A slide switch sits inside a prosthetic forearm, and its lever ends below the surface. This piece lets a fingertip move it from outside.
- Datum: the lever's axis in the off position; x forward, z up, depth inward from the recess floor; mm.
- Lever: 3 x 3, tip 3.3 deep; travel 4 forward.
- Slot in the recess floor: x −5.5 to 7.8, z ±3.3; the floor is 2.8 thick there.
- The switch's body starts 8.5 deep.
- Recess: roughly triangular, x −18 to 28, narrow at the rear; its floor is a cylinder of radius 22.3 along the arm, about 2.2 below the forearm's skin.
- The lever must follow without lost motion, and the piece must not fall out.
- A driver reaches the lever from behind, inside the forearm.
- Yearly need: 50.

The recess hides the lever, so the piece is a curved plate on a stem. The plate's underside has a radius of 22.5 mm and clears the floor by 0.2 mm. Its outside follows the forearm's skin and stands 0.3 mm proud. The triangular outline is 35 mm long and leaves room for the 4 mm of travel.

The stem, 8.7 x 6 mm, goes through the slot and has a pocket of 3.15 x 3.3 mm for the lever. A plain pocket would leave lost motion. So the stem is 3.5 mm thick behind the lever and takes a 1.7 mm tapping screw there, whose tip presses the lever against the pocket's front wall. That removes the play and also keeps the piece in place.

A fingertip's push is a small load, so ABS is enough. The piece is filament-printed standing on its stem, outside up. The plate reaches 16 mm past the stem in front and 10 mm behind, so it needs support underneath. The support's marks are scraped off, as the underside has only 0.2 mm to the floor.

The part in build123d (millimetres):

```python
"""Power slider, in the forearm's frame: the lever's axis lies at x = -73.5, z = 6.1, the recess floor there at y = -19.8, and depth runs along +y."""

import math
from bisect import bisect
from functools import cache
from itertools import accumulate
from build123d import *

CUT, KEEP = Mode.SUBTRACT, Mode.INTERSECT
HERE = Location()


def aim(point, way):
    """The place of a screw, pin or spring whose own z points that way."""
    return Plane(origin=point, z_dir=way).location


PLAY = 0.3  # of the lever in its pocket: across its width in all, and past its tip
RUN = 0.2  # between the plate and the recess floor
LEAD_IN = 0.3
PILOT = 0.8  # of a tapping screw's diameter
FOREARM_ROWS = [(x, -w, w, z0, z1, n) for x, w, z0, z1, n in [
    (-230, 28, -20, 31, 2.2), (-214, 32, -20.5, 35, 2.2), (-195, 35, -20, 38, 2.2), (-168, 35, -16.5, 40, 2.2),
    (-140, 31, -13, 39, 2.3), (-117, 26.5, -12, 36, 2.3), (-96, 23.5, -13, 33.5, 2.3), (-70, 22, -16, 29.5, 2.2),
    (-48, 22, -20, 26.5, 2.1), (-27, 23, -22.5, 25, 2), (-3, 24, -24, 24, 2)]]
SLIDER_OUTLINE = [(-89, 2.1), [(-83.5, 8.2), (-71, 15.4)], (-55, 19.2), (-53.6, 19, 0.8), (-53.6, 16.4, 2), (-64, -3, 1.5), (-89, -0.8, 1)]
SLIDER_FLOOR = 22.3
SLIDER_CENTRE = (2.5, 6.5)
BOARD_T = 1.6
POWER_BOARD = Pos(-95.5, 0, 1)
POWER_SWITCH_AT = (22, -8)
POWER_SWITCH = POWER_BOARD * Pos(*POWER_SWITCH_AT, BOARD_T)
LEVER, LEVER_Z, STEM = 3, 3.5, (-5.2, 3.5)
SLIDER_SCREW = POWER_SWITCH * aim((-LEVER / 2 - 4.5, -6.6, LEVER_Z), (-1, 0, 0))  # its tip clamps the switch's lever


def figure(points):
    """A closed outline of corners (x, y) or (x, y, radius); a list between two corners is a curve through its points."""
    with BuildSketch() as sketch:
        with BuildLine():
            last, through = points[0][:2], []
            for point in [*points[1:], points[0]]:
                if isinstance(point, list):
                    through = point
                    continue
                Spline(last, *through, point[:2]) if through else Line(last, point[:2])
                last, through = point[:2], []
        make_face()
        for x, y, radius in (p for p in points if isinstance(p, tuple) and len(p) == 3):
            fillet(sketch.vertices().sort_by_distance((x, y, 0))[0], radius)
    return sketch.sketch


def box(x0, x1, y0, y1, radius=0):
    corner = (radius,) if radius else ()
    return figure([(x0, y0, *corner), (x1, y0, *corner), (x1, y1, *corner), (x0, y1, *corner)])


def disc(radius, centre=(0, 0)):
    with BuildSketch() as sketch:
        with Locations(centre):
            Circle(radius)
    return sketch.sketch


def prism(sketch, plane, length, mode, edge):
    """Extrudes a sketch from a plane, with the rims of both ends rounded by edge."""
    solid = extrude(plane * sketch, amount=length, dir=plane.z_dir, mode=Mode.PRIVATE)
    if edge:
        rims = [e for face in solid.faces().filter_by(plane) for e in face.edges()]
        solid = solid.solid().fillet(edge, rims)
    return add(solid, mode=mode)


def side(sketch, y0, y1, mode=Mode.ADD, at=HERE, edge=0):
    """A side view (x, z), extruded from y0 to y1."""
    return prism(sketch, Plane(at * Plane.XZ.offset(-max(y0, y1)).location), abs(y1 - y0), mode, edge)


def cross(sketch, x0, x1, mode=Mode.ADD, at=HERE, edge=0):
    """An end view (y, z), extruded from x0 to x1."""
    return prism(sketch, Plane(at * Plane.YZ.offset(x0).location), x1 - x0, mode, edge)


def turned(profile, mode=Mode.ADD, at=HERE):
    """A profile (radius, z), revolved about z, at one place or at a list of them."""
    solid = revolve(Plane.XZ * figure(profile), Axis.Z, mode=Mode.PRIVATE)
    add([place * solid for place in (at if isinstance(at, list) else [at])], mode=mode)


def bore(at, d, z0, z1, drilled=False):
    """A hole along z, with a lead-in at z0; a drilled one ends in the drill's point."""
    r, way = d / 2, math.copysign(1, z1 - z0)
    turned([(0, z0), (r + LEAD_IN, z0), (r, z0 + way * LEAD_IN), (r, z1), (0, z1 + way * 0.3 * d * drilled)], CUT, at)


def pilots(places, d, grip, length):
    """Pilot holes for tapping screws that first pass through grip."""
    bore(places, round(PILOT * d, 1), -grip, -length - 0.8)


def ring(x, y0, y1, z0, z1, n):
    """The outline across X at x; n is 2 for an ellipse and more for a fuller section."""
    bend = lambda v: math.copysign(abs(v) ** (2 / n), v)
    turns = [k * math.pi / 400 for k in range(801)]
    fine = [Vector(x, (y0 + y1) / 2 + (y1 - y0) / 2 * bend(math.cos(t - 0.9)), (z0 + z1) / 2 + (z1 - z0) / 2 * bend(math.sin(t - 0.9))) for t in turns]
    run = [0, *accumulate((b - a).length for a, b in zip(fine, fine[1:]))]
    spots = [(bisect(run, s := run[-1] * k / 20) - 1, s) for k in range(20)]
    return closed([fine[i] + (fine[i + 1] - fine[i]) * ((s - run[i]) / (run[i + 1] - run[i])) for i, s in spots])


def closed(points):
    return Wire([Edge.make_spline(points, periodic=True, parameters=list(range(len(points) + 1)))])


def even(rows, count=20):
    """Rows at even steps, on curves that pass through the given ones and never overshoot them."""
    steps = [math.hypot(b[0] - a[0], max(abs(v - u) for u, v in zip(a[1:5], b[1:5]))) for a, b in zip(rows, rows[1:])]
    rates = [[(v - u) / h for u, v in zip(a, b)] for a, b, h in zip(rows, rows[1:], steps)]
    slopes = [rates[0], *([2 * p * q / (p + q) if p * q > 0 else 0 for p, q in zip(a, b)] for a, b in zip(rates, rates[1:])), rates[-1]]
    out = []
    for i in range(count):
        s, k = i * sum(steps) / (count - 1), 0
        while k < len(steps) - 1 and s > steps[k]:
            s, k = s - steps[k], k + 1
        t, h = s / steps[k], steps[k]
        out.append([(1 + 2 * t) * (1 - t) ** 2 * a + t * (1 - t) ** 2 * h * p + t * t * (3 - 2 * t) * b + t * t * (t - 1) * h * q
                    for a, b, p, q in zip(rows[k], rows[k + 1], slopes[k], slopes[k + 1])])
    return out


def body(rows, inset=0.0, dome=0.0):
    """A smooth solid along X through rows (x, y0, y1, z0, z1, n), inset under the skin; dome rounds the far end over that depth."""
    rows = [(x, y0 + inset, y1 - inset, z0 + inset, z1 - inset, n) for x, y0, y1, z0, z1, n in rows]
    if dome:
        x, y0, y1, z0, z1, n = rows.pop()
        y, z = (y0 + y1) / 2, (z0 + z1) / 2
        rows += [(x - dome * (1 - math.sqrt(1 - f * f)), y + (y0 - y) * f, y + (y1 - y) * f, z + (z0 - z) * f, z + (z1 - z) * f, n) for f in (1, 0.8, 0.6, 0.4, 0.2)]
    return Solid.make_loft([ring(*row) for row in even(rows)])


@cache
def forearm_skin(inset=0.0):
    return body(FOREARM_ROWS, inset)


def slider_zone(outline):
    """All outside the recess floor within that outline; its walls stand square to the floor."""
    y, level = SLIDER_CENTRE
    with BuildPart() as zone:
        for share in (0.7, 1.4):
            with BuildSketch(Plane.XZ.offset(share * (SLIDER_FLOOR - 1) - y)):
                add(figure(spread(outline, level, share)))
        loft(ruled=True)
        cross(disc(SLIDER_FLOOR, SLIDER_CENTRE), -100, -40, CUT)
    return zone.part


def spread(points, level, share):
    return [spread(p, level, share) if isinstance(p, list) else (p[0], level + (p[1] - level) * share, *p[2:]) for p in points]


half = (LEVER + PLAY) / 2
with BuildPart() as part:
    add(slider_zone(SLIDER_OUTLINE))
    add(Pos(0, -0.3, 0) * forearm_skin(), mode=KEEP)
    cross(disc(SLIDER_FLOOR + RUN, SLIDER_CENTRE), -100, -40, CUT)
    side(box(*STEM, LEVER_Z - 3, LEVER_Z + 3, 1.8), -12.6, -4, at=POWER_SWITCH)
    side(box(-half, LEVER / 2, LEVER_Z - half, LEVER_Z + half), -8.5 - PLAY, -3, CUT, POWER_SWITCH)
    pilots([SLIDER_SCREW], 1.7, 0.8, 4.5)

result = part.part
```
